- Insulates a 24 kV conductor through an earthed tank wall and seals the tank. 20,000 a year.
- Datum: the wall's outer face, positive inward. Wall hole Ø74.
- Rubber elbow: cone Ø31 at −88 to Ø32.5 at −40, then a stop Ø48.5, at least 9 high.
- Clamp ring: bore Ø72, bears on a 15° slope; flange at most Ø111, 24 to 27 thick at the rim.
- Gasket 98 × 88 × 5, squeezed about 20% whatever the clamp torque.
- Encloses a copper rod, Ø14 to 24 and Ø18 from 30, with its lug seat at 119; an earthed lattice screen, Ø40.2 over its ends, from −36 to 16, with its spacer and lead; a Ø7 terminal pointing sideways at −13, face at radius 55.7; two 10 × 3 steel tails to −14, at radius 34.
- Loads: 500 N on each tail, 500 N sideways at 121.
- Gas or oil inside.

The body must fill every space round live metal without voids, so I cast silica-filled epoxy under pressure round the inserts. The mould parts at the wall face, which keeps seams off the cone and the seal. Rim, stop and collar have 0.5° of draft.

The flange is Ø110 and 25 mm thick at the rim. A groove 4 mm deep and Ø97 outside grips the gasket, and the rim lands at 20% squeeze. A Ø73.5 collar centres the body in the hole.

Inside, a taper runs from Ø51 to Ø30. It leaves over 4 mm of resin outside the screen and ends at 118, 1 mm short of the lug seat, so the resin is never clamped. The side load gives under 5 MPa in the taper: at 40 mm, 500 × 81 N·mm on a Ø45 section.

The terminal points across the mould's pull. A loose piece forms a 16 mm wide pad there, with a flat seat 0.4 mm below the terminal's face. The seat's edges reach radius 55.9, just past the Ø111 limit, so it must lie between two of the clamp's studs.

CAD program (FreeCAD, mm):

```python
"""Body."""

import FreeCAD as App
import Part
from FreeCAD import Vector
from math import cos, radians, sin, sqrt, tan

FLANGE_D, FLANGE_T = 110, 25
CLAMP_SLOPE, CLAMP_RISE = 15, 5  # sloping face under the clamp
GROOVE_OD, GROOVE_ID, GROOVE_DEPTH = 97, 76, 4
COLLAR_D, COLLAR_H = 73.5, 8
DRAFT, CORE_DRAFT = 0.5, 2
EDGE_R, CORNER_R = 0.5, 1
CONE_TIP_D, CONE_FOOT_D, CONE_L = 31, 32.5, 48
SHOULDER_D, SHOULDER_H = 48.5, 10  # the elbow's stop
CROWN_Z = -FLANGE_T - CLAMP_RISE
FOOT_Z = CROWN_Z - SHOULDER_H
TIP_Z = FOOT_Z - CONE_L
TAPER_ROOT_D, TAPER_END_D, TAPER_Z = 51, 30, 118
TAPER_ROOT_R, TAPER_END_R = 4, 3
BAR_D, LUG_Z = 18, TAPER_Z + 1
NOSE_Z = TIP_Z - 0.8  # its rounded edge stands in a pocket of the mould, so the resin ends square on the rod
ROD_D, RAMP_Z, RAMP_L, BLEND_R = 14, 24, 6, 3  # slim through cone and screen
COVE_ZS, COVE_R, COVE_DEPTH = (95, 111), 4, 1  # lock it in the resin, a knurl between them
CONE_COVE_Z = -46  # locks it at the cone's end too, behind the socket
TAP_Z, PAD_W, PAD_H, SEAT_H = -13, 16, 0.25, 0.3
INSERT_D, INSERT_CHAMFER, INSERT_FACE = 7, 0.3, FLANGE_D / 2 + SEAT_H + 0.4
INSERT_L = 18
CROSS_AT = 14.5
SCREEN_D, SCREEN_L, SCREEN_T, SCREEN_Z = 36, 52, 0.4, -10
MESH_D, MESH_PITCH, MESH_ROWS, MESH_COLUMNS = 6, 6, 8, 29
LAND_ANGLE = 32  # between the first and the last column, for the seam and the lead
BEAD_D, BEAD_ANGLE = 2.5, 270  # both ends are rolled outward, so cut edge and hollow lie out of the field
BEAD_X, BEAD_Z = SCREEN_D / 2 - SCREEN_T + BEAD_D / 2, (SCREEN_L - BEAD_D) / 2
MESH = [  # angle and height of each hole
    (LAND_ANGLE / 2 + column * (360 - LAND_ANGLE) / (MESH_COLUMNS - 1), (row - (MESH_ROWS - 1) / 2) * MESH_PITCH)
    for row in range(MESH_ROWS) for column in range(row % 2, MESH_COLUMNS, 2)]
LEAD_WIRE, LEAD_BEND_R, LEAD_LEG = 2.5, 4, 9  # a staple: one leg on the screen, one through the insert
BED = 0.04
LEAD_FOOT_X = SCREEN_D / 2 + LEAD_WIRE / 2 - BED
LEAD_REACH = INSERT_FACE - CROSS_AT - LEAD_FOOT_X
FINS, FIN_W, FIN_Z, FIN_PLAY, TOE, GUIDE_L = 3, 3, -37.5, 0.1, 1, 3
HOOP_OD, HOOP_ID, HOOP_T, HOOP_Z = 54, 46, 2.5, -25
GUIDE_R, GUIDE_Z = BEAD_X + BEAD_D / 2 + FIN_PLAY, SCREEN_Z - BEAD_Z - TOE
SPACER_BORE = [  # toe under the bead, guide, lead-in
    (GUIDE_R - TOE, FIN_Z), (GUIDE_R - TOE, GUIDE_Z - TOE), (GUIDE_R, GUIDE_Z), (GUIDE_R, GUIDE_Z + GUIDE_L),
    (HOOP_ID / 2, HOOP_Z)]
HOLDER_W, HOLDER_T, HOLDER_PCD, HOLDER_ANGLE, EYE_Z = 10, 3, 68, 40, -40
HOLDERS, EYE_D, EYE_SPAN = 2, 4, 21
Z_AXIS = Vector(0, 0, 1)
INSERT_AT = Vector(INSERT_FACE, 0, TAP_Z)
SCREEN_AT = Vector(0, 0, SCREEN_Z)
LEAD_AT = Vector(LEAD_FOOT_X, 0, TAP_Z)
HOLDERS_AT = [
    App.Placement(Vector(), App.Rotation(Z_AXIS, HOLDER_ANGLE + i * 360 / HOLDERS))
    * App.Placement(Vector((HOLDER_PCD - HOLDER_T) / 2, 0, EYE_Z + EYE_SPAN / 2), App.Rotation(Vector(0, 1, 0), 90))
    for i in range(HOLDERS)
]


def lean(length, angle):
    """How far a face at that angle runs out over that length."""
    return length * tan(radians(angle))


def rounded(*corners):
    """Points and arcs of an outline in the XZ plane; each corner is x, z and, if it is rounded, its radius."""
    points = [Vector(corner[0], 0, corner[1]) for corner in corners]
    parts = []
    for i, (point, corner) in enumerate(zip(points, corners)):
        if len(corner) == 2:
            parts.append([point])
            continue
        radius = corner[2]
        back = (points[i - 1] - point).normalize()
        ahead = (points[(i + 1) % len(points)] - point).normalize()
        half_angle = back.getAngle(ahead) / 2
        reach = radius / tan(half_angle)
        middle = point + (back + ahead).normalize() * (radius / sin(half_angle) - radius)
        parts.append([point + back * reach, middle, point + ahead * reach])
    return parts


def path(parts):
    """Wire through points [p] and arcs [start, middle, end], with straight lines between them."""
    edges = []
    for part, following in zip(parts, parts[1:] + [parts[-1][-1:]]):
        if len(part) == 3:
            edges.append(Part.Arc(*part).toShape())
        if not part[-1].isEqual(following[0], 1e-6):
            edges.append(Part.makeLine(part[-1], following[0]))
    return Part.Wire(edges)


def face(parts):
    """Face inside the closed path through those parts."""
    return Part.Face(path(parts + [parts[0][:1]]))


def revolved(parts):
    """Solid of revolution about Z with that half section."""
    return face(parts).revolve(Vector(), Z_AXIS, 360)


def cove(rod_r, z):
    """Arcs of a cove in a rod of that radius, with a blend on either side."""
    centre = Vector(rod_r + COVE_R - COVE_DEPTH, 0, z)
    rise = sqrt((COVE_R + BLEND_R) ** 2 - (COVE_R - COVE_DEPTH + BLEND_R) ** 2)
    blend = Vector(rod_r - BLEND_R, 0, z - rise)
    start = Vector(rod_r, 0, z - rise)
    end = blend + (centre - blend) * (BLEND_R / (BLEND_R + COVE_R))
    middle = blend + (start + end - blend * 2).normalize() * BLEND_R
    lower = [start, middle, end]
    upper = [Vector(p.x, 0, 2 * z - p.z) for p in reversed(lower)]
    return [lower, [end, Vector(rod_r - COVE_DEPTH, 0, z), upper[0]], upper]


def conductor_solid():
    """The conductor up to its lug, without its socket; ramp and coves are blended against discharge."""
    nose, ramp, lug = (
        rounded(
            (0, NOSE_Z), (ROD_D / 2, NOSE_Z, EDGE_R), (ROD_D / 2, RAMP_Z, BLEND_R),
            (BAR_D / 2, RAMP_Z + RAMP_L, BLEND_R), (BAR_D / 2, LUG_Z, EDGE_R), (0, LUG_Z))[i:i + 2]
        for i in (0, 2, 4))
    coves = [arc for z in COVE_ZS for arc in cove(BAR_D / 2, z)]
    return revolved(nose + cove(ROD_D / 2, CONE_COVE_Z) + ramp + coves + lug)


def insert_solid():
    blank = Part.makeCylinder(INSERT_D / 2, INSERT_L, Vector(), Vector(-1, 0, 0))
    return blank.makeChamfer(INSERT_CHAMFER, [e for e in blank.Edges if isinstance(e.Curve, Part.Circle)])


def make_screen():
    outer, inner = (
        [Vector(BEAD_X + r * cos(radians(a)), 0, BEAD_Z + r * sin(radians(a)))
         for a in (180, 180 - BEAD_ANGLE / 2, 180 - BEAD_ANGLE)]
        for r in (BEAD_D / 2, BEAD_D / 2 - SCREEN_T))
    top = [outer, inner[::-1]]
    bottom = [[Vector(p.x, 0, -p.z) for p in reversed(arc)] for arc in reversed(top)]
    screen = revolved(top + bottom)
    holes = [
        Part.makeCylinder(MESH_D / 2, 3 * SCREEN_T, Vector(SCREEN_D / 2 - 2 * SCREEN_T, 0, z), Vector(1, 0, 0))
        .rotated(Vector(), Z_AXIS, angle)
        for angle, z in MESH]
    return screen.cut(holes)


def make_screen_spacer():
    hoop = Part.makeCylinder(HOOP_OD, HOOP_T, Vector(0, 0, HOOP_Z - HOOP_T))
    sections = []
    for z in (HOOP_Z, FIN_Z):
        inset = lean(HOOP_Z - z, CORE_DRAFT)
        x, y = HOOP_OD / 4 - inset, FIN_W / 2 - inset
        sections.append(Part.makePolygon([
            Vector(SHOULDER_D / 2 + dx, dy, z) for dx, dy in ((-x, -y), (x, -y), (x, y), (-x, y), (-x, -y))]))
    fin = Part.makeLoft(sections, True, True)
    fins = [fin.rotated(Vector(), Z_AXIS, 180 + i * 360 / FINS) for i in range(FINS)]
    envelope = revolved(rounded(
        *reversed(SPACER_BORE),
        (SHOULDER_D / 2 + lean(FIN_Z - FOOT_Z, DRAFT), FIN_Z),
        (SHOULDER_D / 2 + lean(SHOULDER_H, DRAFT), CROWN_Z, CORNER_R),
        (HOOP_OD / 2 - lean(HOOP_Z - CROWN_Z, CORE_DRAFT), CROWN_Z),
        (HOOP_OD / 2, HOOP_Z)))
    return hoop.fuse(fins).removeSplitter().common(envelope)


def make_screen_lead():
    tip, back = LEAD_LEG / 2, -LEAD_LEG / 2 - LEAD_BEND_R
    staple = path(rounded(
        (0, tip), (0, back, LEAD_BEND_R), (LEAD_REACH, back, LEAD_BEND_R), (LEAD_REACH, tip)))
    profile = Part.Wire(Part.makeCircle(LEAD_WIRE / 2, Vector(0, 0, tip)))
    return staple.makePipeShell([profile], True, False)


def make_bail_holder():
    x, r = EYE_SPAN / 2, HOLDER_W / 2
    slot = face([
        [Vector(x, -r, 0), Vector(x + r, 0, 0), Vector(x, r, 0)],
        [Vector(-x, r, 0), Vector(-x - r, 0, 0), Vector(-x, -r, 0)]])
    eyes = [Part.makeCylinder(EYE_D / 2, HOLDER_T, Vector(side * x, 0, 0)) for side in (-1, 1)]
    return slot.extrude(Vector(0, 0, HOLDER_T)).cut(eyes)


rim_r = FLANGE_D / 2 - lean(FLANGE_T, DRAFT)
groove_draft = lean(GROOVE_DEPTH, CORE_DRAFT)
pad_x = (GROOVE_OD + FLANGE_D) / 4
body = revolved(rounded(
    (0, TIP_Z),
    (CONE_TIP_D / 2, TIP_Z, CORNER_R),  # cone tip
    (CONE_FOOT_D / 2, FOOT_Z, EDGE_R),  # cone foot
    (SHOULDER_D / 2, FOOT_Z, CORNER_R),  # shoulder edge
    (SHOULDER_D / 2 + lean(SHOULDER_H, DRAFT), CROWN_Z, CORNER_R),  # shoulder root
    (rim_r - lean(CLAMP_RISE, 90 - CLAMP_SLOPE), CROWN_Z, CORNER_R),  # crown
    (rim_r, -FLANGE_T, CORNER_R),  # rim back
    (FLANGE_D / 2, 0, EDGE_R),  # rim front
    (GROOVE_OD / 2, 0, EDGE_R),  # outer lip
    (GROOVE_OD / 2 - groove_draft, -GROOVE_DEPTH, CORNER_R),  # outer floor
    (GROOVE_ID / 2 + groove_draft, -GROOVE_DEPTH, CORNER_R),  # inner floor
    (GROOVE_ID / 2, 0, EDGE_R),  # inner lip
    (COLLAR_D / 2, 0),
    (COLLAR_D / 2 - lean(COLLAR_H, DRAFT), COLLAR_H, EDGE_R),  # collar edge
    (TAPER_ROOT_D / 2, COLLAR_H, TAPER_ROOT_R),  # taper root
    (TAPER_END_D / 2, TAPER_Z, TAPER_END_R),  # taper end
    (0, TAPER_Z)))

# U-shaped pad that follows the rim, formed by the loose piece that carries the insert; the seat is its round end
pad = Part.makeBox(PAD_W, PAD_W, -TAP_Z - EDGE_R, Vector(pad_x, -PAD_W / 2, TAP_Z))
rim = Part.makeCylinder(FLANGE_D / 2 + PAD_H, 2 * FLANGE_T, Vector(0, 0, -FLANGE_T))
pad = pad.common(rim.rotated(Vector(), Z_AXIS, 180))  # turns the cylinder's seam away from the pad
# flat seat for a ring terminal
seat = Part.makeCylinder(PAD_W / 2, FLANGE_D / 2 + SEAT_H - pad_x, Vector(pad_x, 0, TAP_Z), Vector(1, 0, 0))
body = body.fuse(pad.fuse(seat)).removeSplitter()

cast_in = [
    conductor_solid(), make_screen().translated(SCREEN_AT), make_screen_lead().translated(LEAD_AT),
    insert_solid().translated(INSERT_AT), make_screen_spacer(),
    *[make_bail_holder().transformed(place.toMatrix()) for place in HOLDERS_AT]]
for piece in cast_in:
    body = body.cut(piece)

result = body
Part.show(result)
```
